A small servo drives the upright ball screw of a laser head through a disc coupling. This part holds the motor in line with the screw.

Datum: the screw's axis.

- It stands on the top edge of an upright aluminium plate, 20 mm thick and 200 mm wide. The plate's rear face is 48 mm behind the axis.
- Motor: 60 mm square flange, 50 mm pilot 3 mm high, four M5 screws on a 70 mm circle, shaft pointing down. Mass 1.8 kg, torque 1.27 N m, three times that at peak.
- The coupling ends 3 mm below the plate's top edge.
- A moving arm passes 40 mm in front of the axis.
- The screw's own bearings take its thrust. Everything accelerates at 1 g sideways.
- The motor must return to the same place after service.
- 200 a year.

Only alignment is difficult here, since the forces are small. So I want the motor's pilot bore and the locating holes cut in one setting, and mill the part from a 6061 block as a flat plate 12 mm thick.

The rear strip lies on the upright plate's top edge. Two M6 screws, 88 mm apart, hold it down. Two 8 mm dowel holes, 56 mm apart, bring it back to the same place after service. Both rows run along the middle of the 20 mm edge, 38 mm behind the axis.

The 50 mm bore centres the motor and lets the shaft through to the coupling. Its upper mouth has a 0.5 mm chamfer to lead the pilot in. The four M5 threads are cut in the plate itself, and 12 mm is deep enough for them.

The plate is 110 mm wide at the rear for its screws, and narrows to 70 mm in front, where it carries only the motor. It ends 34 mm ahead of the axis, 6 mm clear of the moving arm.

The model, in CadQuery:

```python
"""Z motor mount."""

import cadquery as cq

CLEAR = {3: 3.4, 4: 4.5, 5: 5.5, 6: 6.6, 8: 9, 10: 11, 20: 22}
SIDES = (-1, 1)
BLOCK = {30: (45, 6, 60, 97.4, 40, 10), 25: (40, 5.5, 48, 84, 35, 8), 15: (28, 4.3, 34, 61.4, 26, 5)}
SADDLE_T = 20
SADDLE_BACK = -BLOCK[25][0]
SADDLE_FRONT = SADDLE_BACK - SADDLE_T
SCREW_Y = -88
Z_MOUNT = (55, -122, 12)
Z_MOUNT_BOLTS = 44
Z_SERVO_BOLTS = 49.5
Z_DOWEL = (8, 20)
Z_MOUNT_DOWELS = 28

SADDLE_MID = SADDLE_FRONT + SADDLE_T / 2

half, front, t = Z_MOUNT
mount = (
    cq.Workplane("XY")
    .polyline([
        (-half, SADDLE_BACK - SCREW_Y),
        (-half, 10),
        (-35, front - SCREW_Y),
        (35, front - SCREW_Y),
        (half, 10),
        (half, SADDLE_BACK - SCREW_Y),
    ])
    .close()
    .extrude(t)
    .edges("|Z")
    .edges("<Y")
    .fillet(6)
)

mount = (
    mount.faces(">Z")
    .workplane(origin=(0, 0, t))
    .hole(50)  # pilot of the 60 flange servo
    .faces(">Z")
    .edges("%CIRCLE")
    .edges(cq.selectors.RadiusNthSelector(-1))
    .chamfer(0.5)
)

mount = (
    mount.faces(">Z")
    .workplane(origin=(0, 0, t))
    .rarray(Z_SERVO_BOLTS, Z_SERVO_BOLTS, 2, 2)
    .hole(5)
    .pushPoints([(s * Z_MOUNT_BOLTS, SADDLE_MID - SCREW_Y) for s in SIDES])
    .hole(CLEAR[6])
    .pushPoints([(s * Z_MOUNT_DOWELS, SADDLE_MID - SCREW_Y) for s in SIDES])
    .hole(Z_DOWEL[0])
)

result = mount
```
